Inside a drone's battery, live cell tabs face the front of the case. They need a cover that also carries the main fuse.

Datum: middle of the case's underside, x across, z up. Two stacks of six cells have tabs 20 mm wide, in columns at x = ±18 and ±54, from z = 7 to 56. The two middle columns differ by up to 50 V. The joined tabs stand up to 2.7 mm off the cells. The cover is glued to the cells' front ends. The pack's two end tabs, at x = ±18, z = 7, must come through to the front, and so must a balance lead at x = 0, z = 29.

The case is 146 mm wide inside and its front wall lies 19 mm before the cells. Its floor is at z = 2.2 and its rim at 59. A circuit board fills the space in front out to x = ±38.

The fuse is 150 A, 41 × 12 × 8 mm, with 5.3 mm holes 30 apart for M5. Its nuts take 4 N·m. The part must not feed a fire. One per battery, 5,000 a year.

The cover is a 2 mm plate, 136 mm wide, that spans all four columns. Behind it, ribs 3 mm deep stand it off the tabs and part the inner columns from the outer ones. The two inner columns have 16 mm of air between them. Two slots of 22 × 3 mm and a 10 × 6 mm window let out only what must come through.

The fuse stands upright at x = 50, beside the circuit board. Two 13 mm bosses there have hexagon pockets into which M5 bolt heads are pressed and glued, to serve as studs. The pockets keep the bolts from turning at 4 N·m. They stop 3.5 mm above the plate's back, so plastic stays between the bolts and the tabs. Standard M5 heads measure 7.78 to 8.00 mm across flats and the pockets 7.92, so without glue the smallest would sit loose by 0.14 mm: they would turn by 2° at most, yet could drop out. A drop of epoxy on its flats therefore fixes each head, and sets before the fuse goes on.

The heads stand 0.5 mm proud of the bosses. The nuts therefore clamp fuse and terminal against metal, and the joint doesn't loosen as plastic creeps.

PBT-GF30 of grade V0 insulates, stays stiff when warm and puts itself out. It is moulded, with the ribs in the core.

The model, in FreeCAD:

```python
"""Tab holder. Upright before the cells: its y is the brief's z, and its own z runs toward the case's front from 0 at the plate's back. Its ribs part the inner columns of tabs from the outer ones; only the pack's two ends and the balance lead come through it."""

import math
import FreeCAD as App
import Part
from FreeCAD import Vector

DRAFT = 1  # degrees, on moulded faces
BATTERY_SIZE = (151, 195, 70)
CASE_WALL = 2.2
LID_H = 10
LID_GAP = 1
CELL_SIZE = (72, 164, 9.8)
CELL_STACK = 6
CELL_TAB_X = 18
HOLDER_HALF, HOLDER_T, HOLDER_ROOM, HOLDER_BOSS = 68, 2, 3, 13  # it covers the live tabs and carries the fuse
MONITOR_Z = 29
FUSE_X = 50
FUSE_Z = 28
FUSE_SPAN = 30
FUSE_SEAT, FUSE_STUD_HEAD, FUSE_STUD_PROUD = 7, (8, 3.5), 0.5  # two M5 bolts stand as studs, their heads proud of the holder; the nuts' 4 N m clamp metal only


def post(d, z0, z1, lean=0, x=0, y=0):
    """A round boss, d across at z0, that narrows by its lean toward z1."""
    top_radius = d / 2 - (z1 - z0) * math.tan(math.radians(lean))
    return Part.makeCone(d / 2, top_radius, z1 - z0, Vector(x, y, z0))


def outline(x0, x1, y0, y1, z, radius=0):
    """A closed rectangular wire at z, with rounded corners if it has a radius."""
    if not radius:
        return Part.makePolygon([Vector(x0, y0, z), Vector(x1, y0, z), Vector(x1, y1, z), Vector(x0, y1, z), Vector(x0, y0, z)])
    corners = [
        (x1 - radius, y0 + radius, 270),
        (x1 - radius, y1 - radius, 0),
        (x0 + radius, y1 - radius, 90),
        (x0 + radius, y0 + radius, 180),
    ]
    arcs = [[Vector(x, y, z) + Vector(*polar(radius, start + turn), 0) for turn in (0, 45, 90)] for x, y, start in corners]
    edges = []
    for k, arc in enumerate(arcs):
        edges.append(Part.Arc(*arc).toShape())
        edges.append(Part.LineSegment(arc[2], arcs[(k + 1) % 4][0]).toShape())
    return Part.Wire(edges)


def prism(sides, z0, z1, lean=0, radius=0):
    """A rectangle at z0 with rounded corners, extruded to z1 and narrowing by its lean, the draft."""
    base = outline(*sides, z0, radius)
    if not lean:
        return Part.Face(base).extrude(Vector(0, 0, z1 - z0))
    x0, x1, y0, y1 = sides
    inset = abs(z1 - z0) * math.tan(math.radians(lean))
    end = outline(x0 + inset, x1 - inset, y0 + inset, y1 - inset, z1, radius - inset if radius else 0)
    return Part.makeLoft([base, end], True, True)


def rect(width, height, x=0, y=0):
    return x - width / 2, x + width / 2, y - height / 2, y + height / 2


def polar(radius, degrees):
    return radius * math.cos(math.radians(degrees)), radius * math.sin(math.radians(degrees))


def hexagon(across):
    return [polar(across / math.sqrt(3), 60 * k) for k in range(6)]


CASE_H = BATTERY_SIZE[2] - LID_H - LID_GAP
TAB_X = (CELL_SIZE[0] / 2 - CELL_TAB_X, CELL_SIZE[0] / 2 + CELL_TAB_X)  # inner and outer
TAB_Z = [CASE_WALL + (k + 0.5) * CELL_SIZE[2] for k in range(CELL_STACK)]
FUSE_BOLTS = [(FUSE_X, FUSE_Z + way * FUSE_SPAN / 2) for way in (1, -1)]
BALANCE_WINDOW = (0, MONITOR_Z)

low, top = CASE_WALL, CASE_H - 1
holder = prism((-HOLDER_HALF, HOLDER_HALF, low, top), 0, HOLDER_T, DRAFT, 2)
for x in (CELL_SIZE[0] / 2, HOLDER_HALF - 1):
    for way in (1, -1):
        holder = holder.fuse(prism((way * x - 0.7, way * x + 0.7, low + 2, top - 2), 0, -HOLDER_ROOM, DRAFT))
for way in (1, -1):
    holder = holder.cut(prism(rect(22, 3, way * TAB_X[0], TAB_Z[0]), 0, HOLDER_T, 0, 1))
holder = holder.cut(prism(rect(10, 6, *BALANCE_WINDOW), 0, HOLDER_T, 0, 2))
for x, y in FUSE_BOLTS:  # the studs' heads are pressed and glued into these pockets, which keep them from turning and from the tabs
    holder = holder.fuse(post(HOLDER_BOSS, HOLDER_T, FUSE_SEAT - FUSE_STUD_PROUD, DRAFT, x, y))
    points = [Vector(x + px, y + py, FUSE_SEAT - FUSE_STUD_HEAD[1]) for px, py in hexagon(FUSE_STUD_HEAD[0] - 0.08)]
    pocket = Part.Face(Part.makePolygon(points + points[:1])).extrude(Vector(0, 0, FUSE_STUD_HEAD[1]))
    holder = holder.cut(pocket)

result = holder.removeSplitter()
Part.show(result)
```
